A pallet tester's head is raised by two air cylinders, and this bracket passes one cylinder's push of up to 1,870 N to the head's upright side plate. From the plate's outer face and the top of the lower clamping nut, the cylinder's M16 stud stands 39.3 mm out, with a second nut above the bracket and no more than 19 mm to spare between them, and the plate has two 11 mm holes straight behind the stud, 37.6 and 72.6 mm up. A fixed lug passes 67 mm out from the plate and a bearing block stands 35 mm to one side of the stud; 24 brackets are needed a year.

The push acts 39.3 mm off the plate, so the bracket works as a short cantilever. A length of angle does that without a weld: 63.5 mm out, 101.6 mm up, 12.7 mm thick, in S235, sawn 60 mm wide. The nearest common rolled size is 101.6 x 76.2 x 12.7 mm, so the short leg is cut back from 76.2 to 63.5 mm. The bracket then stays inside the 67 mm, and its 30 mm half-width leaves 5 mm to the bearing block.

From stud to the corner the arm is 26.6 mm: 1,870 x 26.6 / (60 x 12.7² / 6) = 31 MPa. The 12.7 mm leg also leaves over 6 mm of the 19 mm between the nuts for more height setting.

The stud hole is 18.5 mm, which gives the M16 side play. The two plate holes are met by M10 threads in the upright leg, so the bolts go in from the plate's inner side and need no nuts beside the cylinder.

The part in CadQuery (millimetres):

```python
"""Lift bracket."""

import cadquery as cq

T13 = 12.7
THIN_NUT = 8
PALLET_H = 144
CONVEYOR_TOP = 550
POST_Z = 340
LIFT_STROKE, BITE = 80, 0.3  # the stroke's cushioned end is the down stop: there the rollers hang BITE below a pallet's deck
DRUM_D = 151.8
HEAD_Z, PLATE_IN = CONVEYOR_TOP + PALLET_H - BITE + DRUM_D / 2 + LIFT_STROKE, 723
PLATE_OUT = PLATE_IN + T13
LIFT_Y = 775
LIFT_ANGLE = (63.5, 101.6, 60)
LIFT_HOLE = 18.5
LIFT_BOLT_ZS = (-57, -22)
LIFT_CYLINDER = dict(bore=63, stroke=LIFT_STROKE, side=78, cap=40.5, body=121 + LIFT_STROKE, screws=56.5, collar=45, port=16.66)
ROD_OUT = 37
COUPLING_L = 71
COUPLING_Z = POST_Z + LIFT_CYLINDER["body"] + ROD_OUT + LIFT_STROKE + 10
LIFT_TOP = COUPLING_Z + COUPLING_L + 2 * THIN_NUT  # the nuts on each coupling's stud set the down stop by 5 either way


reach, high, wide = LIFT_ANGLE
bracket = (
    cq.Workplane("YZ")
    .polyline([(0, 0), (reach, 0), (reach, T13), (T13, T13), (T13, high), (0, high)])
    .close()
    .extrude(wide / 2, both=True)
    .copyWorkplane(cq.Workplane("XY"))
    .pushPoints([(0, LIFT_Y - PLATE_OUT)])
    .circle(LIFT_HOLE / 2)
    .cutBlind(T13)
    .copyWorkplane(cq.Workplane("XZ"))
    .pushPoints([(0, HEAD_Z + z - LIFT_TOP) for z in LIFT_BOLT_ZS])
    .circle(10 / 2)
    .cutBlind(-T13)
)

result = bracket
```
